The tail of our foam aircraft rides on a carbon tube, 12 mm outside and 10 inside, that a dealer must be able to change. Design what receives it in the pod.

Along the tube's axis, let x = 0 be the pod's rear face. The tube's front end is at x = -52, with a notch in its underside 2.2 mm wide and 4 mm long that must set it square to the wing. The pod's two halves join on the vertical middle plane and can be shaped round your part. Behind the pod a metal collar of 15.2 mm bore, from x = 0.5 to 12.5, is glued on. It has a notch on top, 3 mm wide and 3 mm deep, for you to locate it by, and M2.5 screws at x = 4.5 that pass inward from both sides into the tube. Leads run through the tube. The tail motor's three leads run over your part in a groove in the foam, 5.2 mm wide. They lie no lower than 10.6 mm above the tube's axis, and sealant fills the groove round them from x = -15 to -6.

In hover the tail rotor lifts 5.4 N at x = 93. The balloon pulls 30 N aft, 18 mm below the tube's axis, and up to 230 N before its line parts. 300 a year.

Foam alone would wear oval round a tube, so a long nylon sleeve spreads the load. It's 64.5 mm long and 15 mm across, with a 12.2 mm bore, and 54 mm of it lies in the pod.

About the middle of that length, 120 mm from the rotor, the moment is 5.4 x 120 = 648 N mm. On the foam that's a peak of 6 x 648 / (15 x 54²) = 0.089 MPa, and with the lift itself, 5.4 / (15 x 54) = 0.007, it's 0.10 MPa. The groove narrows the foam above, but the glued foam below pulls too. The balloon's 230 N spreads over some 2,500 mm² of glue, 0.09 MPa.

But the balloon pulls 18 mm below the axis. At 30 N that's 540 N mm and 0.07 MPa on the foam, which holds. At 230 N it's 4,140 N mm and 0.57 MPa, nearly three times the 0.2 MPa or so that polypropylene foam of 45 g/l bears, so a hard snatch would crush the foam round the sleeve. Wider wings wouldn't save it, as the pod narrows to 22 mm at its rear face, where the foam is pressed hardest. So the line's designer is asked for a weak link that holds 30 N and parts by 60 N, knots included, which keeps the foam to 6 x 60 x 18 / (15 x 54²) = 0.15 MPa. It belongs at the aircraft's end of the line, so that no cord trails from the tail once it parts. The socket relies on that link: without it the foam doesn't bear the 230 N, and the aircraft mustn't be launched.

Two flat wings, 22 mm across and 3 mm thick, lock into both halves and stop it turning. At the front a shoulder leaves a 10 mm opening for the leads, and a 1.8 mm key on it enters the tube's notch. On top a lug 2.9 mm wide sets the collar's place and angle, so the screw holes line up. Those are 3.2 mm here, and the screws load metal and carbon only.

Sintered PA12 gives all these keys in one piece, built with the bore upright so that it comes out round.

CAD program (build123d, mm):

```python
"""Boom socket. x runs aft from the aircraft's nose, so the pod's rear face, x = 0 in the brief, is at x = 352 here. The tube's axis is y = z = 0, and z is up."""

from build123d import *

GLUE = 0.1  # bond line
POD_END = 352
BOOM_D = 12
BOOM_BORE = 10
BOOM_SPAN = (300, 563)
BOOM_SOCKET_D, BOOM_KEY, COLLAR_D, COLLAR_LENGTH, KEY_SCREW_D = 15, (304, 330, 11, 3), 21, 12, 2.5  # socket, key and screws
KEY_SCREW_AT = 4
COLLAR_X, COLLAR_NOTCH = POD_END + 0.5, 3  # the notch seats on a lug of the socket, which sets and clocks the collar
BOOM_NOTCH = (2.2, 4)
FRONT_KEY = 1.8
BOOM_END_PLAY = 0.25
POTTING = (337, 346)  # sealant round the tail motor's leads, in the groove over the socket
CUT = Mode.SUBTRACT


class Block(BasePartObject):
    """A box between its faces."""

    def __init__(self, x0, x1, y0, y1, z0, z1, mode=Mode.ADD):
        super().__init__(Solid.make_box(x1 - x0, y1 - y0, z1 - z0, Plane((x0, y0, z0))), mode=mode)


class Round(BasePartObject):
    """A cylinder, or a cone if d_end is given, between the middles of its ends."""

    def __init__(self, start, end, d, d_end=None, mode=Mode.ADD):
        way = Vector(end) - Vector(start)
        plane = Plane(start, z_dir=way)
        super().__init__(Solid.make_cone(d / 2, d_end / 2, way.length, plane) if d_end else Solid.make_cylinder(d / 2, way.length, plane), mode=mode)


KEY_SCREW_X = COLLAR_X + KEY_SCREW_AT

floor, end = BOOM_SPAN[0] - BOOM_END_PLAY, COLLAR_X + COLLAR_LENGTH - 2
with BuildPart() as socket:
    Round((BOOM_SPAN[0] - 2, 0, 0), (end, 0, 0), BOOM_SOCKET_D)
    Block(*BOOM_KEY[:2], -BOOM_KEY[2], BOOM_KEY[2], -BOOM_KEY[3] / 2, BOOM_KEY[3] / 2)
    Block(POTTING[1] + 1, COLLAR_X + COLLAR_NOTCH, -COLLAR_NOTCH / 2 + GLUE / 2, COLLAR_NOTCH / 2 - GLUE / 2, 0, COLLAR_D / 2 - 0.5)  # lug for the collar
    Round((floor, 0, 0), (end, 0, 0), BOOM_D + 0.2, mode=CUT)
    chamfer(socket.edges().filter_by(GeomType.CIRCLE).group_by(Axis.X)[-1], 0.3)
    Block(floor, floor + BOOM_NOTCH[1], -FRONT_KEY / 2, FRONT_KEY / 2, -BOOM_D / 2 - 0.5, 0)
    Round((BOOM_SPAN[0] - 2, 0, 0), (end, 0, 0), BOOM_BORE, mode=CUT)
    Round((KEY_SCREW_X, -10, 0), (KEY_SCREW_X, 10, 0), KEY_SCREW_D + 0.7, mode=CUT)

result = socket.part
```
